A tail rotor's pitch is changed by sliding a bearing along its spinning shaft. This ring stands still around the bearing and takes the push from a lever.

- Datum: the shaft's axis and the bearing's mid-plane.
- Bearing: 4 x 8 x 3. Its outer ring belongs to this piece. From one side a spinning boss, up to 5.7 mm across, reaches its inner ring.
- Lever: it ends in a round eye of 4.03 mm bore whose axis points at the shaft. The eye must be driven at 8 mm from the shaft, and its near end is 6.8 mm from it.
- The ring travels ±3.5 mm along the shaft. For that the lever swings by ±16° about an axis parallel to the eye's and 13 mm from it; its limit is ±20°. The eye's arc also takes it sideways, by 0.5 mm at ±16° and 0.8 mm at ±20°, and the ring follows round the shaft. So the joint must turn in the eye, tilt by up to 6° and slide a little.
- Load: 21 N along the shaft, with the servo at its peak.
- Outdoors, oiled; 15,000 a year.

The eye tilts and slides at once, so a ball fits it best. I mould a 4 mm ball in one piece with the ring, in PA6-GF30, parted through the ball's middle. A screwed-on steel ball would need more room between the eye and the bearing.

The ring is 10.6 mm across and 3.8 mm wide. Its edge stays 1.5 mm short of the eye. The bearing is glued into an 8.1 mm seat against a 0.4 mm lip, and the lip's 6.8 mm hole clears the spinning boss.

The stem tapers from the ring to a 2.2 mm neck under the ball, which lets the eye tilt. The neck is the weak section: 21 N x 1.8 mm bends it at about 36 MPa. Glass-filled polyamide bears that for the short time that a servo is at its peak.

CAD program (CadQuery, mm):

```python
"""Slider ring."""

import cadquery as cq

BOND = 0.1
SLIDER_BALL = 4
SLIDER_OFFSET = 8
SLIDER_BEARING = (4, 8, 3)

stem = (
    cq.Workplane("XY")
    .polyline([(4.5, 0), (4.5, 1.7), (6.2, 1.1), (SLIDER_OFFSET, 1.1), (SLIDER_OFFSET, 0)])
    .close()
    .revolve(360, (0, 0, 0), (1, 0, 0))
)
ball = cq.Workplane("XY", origin=(SLIDER_OFFSET, 0, 0)).sphere(SLIDER_BALL / 2)
seat = (
    cq.Workplane("XY", origin=(0, 0, -SLIDER_BEARING[2] / 2))
    .circle((SLIDER_BEARING[1] + BOND) / 2)
    .extrude(5)
)
hole = cq.Workplane("XY").cylinder(10, 3.4)

ring = (
    cq.Workplane("XY")
    .cylinder(3.8, 5.3)
    .union(stem)
    .union(ball)
    .cut(seat)
    .cut(hole)
)

result = ring
```
